- Four of these hold a quadcopter's battery tray ahead of its frame, with circuit boards in between.
- Datum: the frame's front face. The tray's rear face lies 48 mm ahead of it, parallel.
- M3 countersunk screws, 12 mm long, come through both: through 6 mm of frame and through 3 mm of tray.
- In a hard landing each post carries up to 110 N along its axis, either way, and 17 N across it.
- A rubber lining in the frame comes within 4 mm of the axis of the lower posts.
- Vibration from the rotors; mass counts.
- 600 a year.

Length and threads are given; what remains is the thickness. A 6 mm round bar leaves 1 mm beside the rubber lining and 1.5 mm of wall round an M3 thread.

The side load bends the post between its two fixed ends with 17 x 24 = 408 N mm. At a threaded end the section modulus is 20 mm³, so that makes 20 MPa, and the 110 N adds 110/21 = 5 MPa. 6061-T6 aluminium carries this many times over at a third of steel's weight.

The posts are turned from sawn bar: both ends are faced to 48 mm, drilled 12 mm deep and tapped over 10 mm. The screws reach 6 and 9 mm into them, so neither bottoms. The middle 24 mm stays solid. The ends have 0.3 mm chamfers.

CAD program (OpenSCAD, mm):

```openscad
// Standoff.

$fn = 96;

STANDOFF_D = 6;
STANDOFF_L = 48;
STANDOFF_THREAD = 10;
CHAMFER = 0.3;
eps = 0.01;

module boss(d, length, chamfer) {
    hull() {
        cylinder(d = d - 2 * chamfer, h = length);
        translate([0, 0, chamfer])
            cylinder(d = d, h = length - 2 * chamfer);
    }
}

module bore(d, depth) {
    translate([0, 0, -eps])
        cylinder(d = d, h = depth + eps);
}

module threaded_hole() {
    bore(3, STANDOFF_THREAD);
    bore(2.5, STANDOFF_THREAD + 2);
}

module standoff() {
    difference() {
        boss(STANDOFF_D, STANDOFF_L, CHAMFER);
        threaded_hole();
        translate([0, 0, STANDOFF_L])
            mirror([0, 0, 1])
                threaded_hole();
    }
}

standoff();
```
